- Two of these carry a floor sweeper's dirt hopper, guide it as it slides out to the rear, and stop it when it is pushed home.
- Datum: floor under the drive axle; x forward, z up, y from the middle.
- Chassis plate: steel, underside at z 210.
- Hopper: a channel in its floor runs from x −108 to −392, between y 256 and 298, with its roof at z 82. Its front wall must stop at x −108.
- Anti-tip roller: 40 mm across, on an M8 × 8 stud, axis at x −365, z 58. It sits on the outer side and needs 22 mm of width.
- Loads: half of a 12 kg full hopper; 190 N upward on each roller when the machine is pulled back on a ramp.
- Dusty, indoors. 1,200 a year.

One flat piece can be stop, rail and roller bracket at once. I cut it from 8 mm S235 by laser and weld its top edge to the chassis. The thickness gives the M8 stud a full-length thread, and with the roller it still fits the 42 mm channel.

The leg is 43 mm wide, and its rear edge at x −108 is the stop. The runner's top at z 82 carries the channel's roof. It ends at x −380, 12 mm short of the channel's end, and its top slopes down over the last 30 mm to lead the hopper on.

The runner is 34 mm high. With 190 N at the roller, 257 mm behind the leg, stress is 190 × 257 / (8 × 34² / 6) = 32 MPa.

A 6.6 mm hole in the leg, together with the roller's hole, clamps the plate while its edges are chamfered, since plastic slides on them.

The model, in CadQuery:

```python
"""Hopper hanger. Its leg stops the hopper; its runner carries and guides it, and ends in a wheel that keeps the robot from tipping back.
It is drawn lying flat: X is the machine's x and Y its z, both from the same datum; Z is the plate's thickness."""

import cadquery as cq

HOPPER_FRONT_X = -108
RUNNER_Z = (48, 82)
DECK_Z = 210
PLATE_T = 8
HANGER_X = (HOPPER_FRONT_X, -65)
TAIL_WHEEL_AT = (-365, 58)

HANGER_HOLE = (sum(HANGER_X) / 2, (RUNNER_Z[1] + DECK_Z) / 2)  # with the wheel's hole, it holds the hanger down for chamfering

(rear, front), (low, high), end = HANGER_X, RUNNER_Z, TAIL_WHEEL_AT[0] - 15
corners = [(rear, DECK_Z, 0), (front, DECK_Z, 0), (front, low, 25), (end, low, 8), (end, high - 10, 5), (end + 30, high, 20), (rear, high, 4)]

result = (
    cq.Workplane("XY")
    .polyline([(u, v) for u, v, radius in corners])
    .close()
    .moveTo(*TAIL_WHEEL_AT)
    .circle(8 / 2)
    .moveTo(*HANGER_HOLE)
    .circle(6.6 / 2)
    .extrude(PLATE_T)
)

for u, v, radius in corners:
    if radius:
        result = result.edges("|Z").edges(cq.selectors.NearestToPointSelector((u, v, PLATE_T / 2))).fillet(radius)
```
